To drop a used tip, a gloved thumb presses a pad behind the pipette's plunger with up to 25 N and drives a steel rod down 6 mm; 30,000 pads a year are needed, wiped with ethanol and autoclaved at 121 °C. Take y backward from the plunger axis and z up from the top of the return spring, which is 4.7 mm across and pushes with 3 to 5.3 N at y = 13.3: the rod, 2.5 mm thick with a knurled end, rises through the spring to z = 12 and must stay fixed to the pad. Around it the head's roof has a slot 7.4 mm wide and 5.4 mm long; the roof's top passes z = 6.5 at y = -3, rises backward at 12° and must stop the pad, and in front stands a dome 22.1 mm across.

The roof is the stop, so the pad's underside runs parallel to it, 6 mm above at rest, and lands flat. The pad reaches back to about y = 30 and is 16 mm wide in front, 14 mm behind, which gives a gloved thumb room. Its front edge is hollowed to 11.6 mm radius to clear the dome, and its rims are rounded by 0.7 mm.

An oblong stem, 7.2 x 5.2 mm at the top, runs in the roof's slot and keeps the pad from turning round, but not from wagging. Its half-round ends are centred only 1 mm either side of the rod, so at rest the play of 0.16 mm a side lets the pad twist by 9° each way, and its back edge swings by almost 3 mm. Stem and slot both 4 mm wider would cut this to 3°. The stem tapers to 6.9 x 4.9 mm, enough to cover the spring. The rod is pressed into a 2.48 mm hole, 12 mm deep, where its knurl bites.

It is injection moulded in PP-GF30, which is stiff enough for a thin pad and bears the autoclave. With the thumb 11 mm behind the stem, and only the stem's width of 7.2 mm counted, the 2.2 mm pad sees 25 x 11 / (7.2 x 2.2² / 6) = 47 MPa. That is over half of the 80 MPa or so at which PP-GF30 breaks, so the pad holds, but it should not be made thinner.

The part in build123d (millimetres):

```python
"""Ejector button."""

from build123d import *

draft = 0.5
foot = (Align.CENTER, Align.CENTER, Align.MIN)
handle_z = 176.5
handle_h = 96
slope = 12
seam_z = handle_z + handle_h
slope_y = -3
eject = 6
wire_d = 2.5
wire_y = 13.3
wire_top_z = 278
stem_z = 266
stem = (7, 5)
pad_t = 2.2


def level(z, base=0):
    return Plane.XY.offset(z - base)


def sloping(z):
    """A plane that rises backward from height z, as the head's roof does."""
    return Plane(Pos(0, slope_y, z) * Rot(slope, 0, 0))


pad = sloping(seam_z + eject - stem_z)
with BuildPart() as button:
    with BuildSketch(pad) as plan:
        Polygon((-8, 11), (8, 11), (7, 34), (-7, 34), align=None)
        fillet(plan.vertices().group_by(Axis.Y)[-1], 6)
        with Locations((0, 3)):
            Circle(11.6, mode=Mode.SUBTRACT)  # clears the head
        fillet(plan.vertices().group_by(Axis.Y)[0], 0.8)
    extrude(amount=pad_t)
    fillet(button.faces().filter_by(pad).edges(), 0.7)
    with BuildSketch(level(pad.origin.Z + 4.5)), Locations((0, wire_y)):
        SlotOverall(stem[0] + 0.2, stem[1] + 0.2)
    extrude(amount=-pad.origin.Z - 4.5, taper=draft)
    with Locations((0, wire_y)):
        Cylinder(wire_d / 2 - 0.01, wire_top_z - stem_z, align=foot, mode=Mode.SUBTRACT)

result = button.part
```
